A wire cage holds a suet cake, 115 x 115 x 30 mm, against the end wall of a bird feeder. Its level wires are these hoops, four to a cage and eight to a feeder: 160,000 a year.

Sizes are from the wall's outer face and its middle.

- The wall backs the cake; the hoop encloses the other three sides. The cake is rolled in from above, which needs at least 125 mm of width and 33 mm of depth inside.
- Eleven upright 2 mm bars are welded to the hoop's outside, sinking 0.3 mm into it: five in front at a pitch of 22 mm, one on each side, and four at the back, 37 and 60 mm either side of the middle. The back bars touch the wall.
- With its bars the cage must fit between rails 135 mm apart, on a floor that ends 45.5 mm from the wall.
- Staples of 1 mm wire hold the top hoop to the wall and the front of the bottom hoop to the floor, 38.5 mm either side.
- A squirrel may pull with 6 N. Rain gets everywhere.

The hoop is a C of 2 mm mild steel wire, open toward the wall. It is 128 mm wide and 37 mm deep on the wire's centre line, so 126 x 35 mm inside; a staple takes 1 mm of that depth at the top hoop and 1.9 mm at the floor, where 33.1 mm is left. With the bars outside, the cage measures 133.4 mm and slips between the rails.

Two returns, 28 mm long, run back along the wall. They end 36 mm from the middle, which gives the four back bars something to be welded to and the staples a straight wire to hold.

A wire former makes all four bends in one plane with one tool. The inside radius is 2 mm, one wire diameter, and every bar lands on a straight part. Mild steel bends and welds easily; the powder coat goes on after welding, so that the joints are covered too.

A 6 N pull at mid-front gives 6 x 128 / 8 = 96 N·mm if the corners hold, or 122 N/mm² against a yield of 235. The corners do give somewhat, so a test must confirm it.

The model, in CadQuery:

```python
"""Cage hoop. A C of wire: the two returns lie on x = 0, the front at +x.

On the feeder, x = 0 is 2.7 mm out from the wall's outer face, and y = 0 is the wall's middle.
"""

import cadquery as cq

WIRE_D, BEND_R = 2, 3
CAGE_W, CAGE_DEPTH, RETURN_L = 128, 37, 28

side_y = CAGE_W / 2
end_y = side_y - RETURN_L

path = (
    cq.Workplane("XY")
    .moveTo(0, end_y)
    .lineTo(0, side_y - BEND_R)
    .tangentArcPoint((BEND_R, side_y), relative=False)
    .lineTo(CAGE_DEPTH - BEND_R, side_y)
    .tangentArcPoint((CAGE_DEPTH, side_y - BEND_R), relative=False)
    .lineTo(CAGE_DEPTH, -side_y + BEND_R)
    .tangentArcPoint((CAGE_DEPTH - BEND_R, -side_y), relative=False)
    .lineTo(BEND_R, -side_y)
    .tangentArcPoint((0, -side_y + BEND_R), relative=False)
    .lineTo(0, -end_y)
    .wire()
)

result = cq.Workplane("ZX", origin=(0, end_y, 0)).circle(WIRE_D / 2).sweep(path)
```
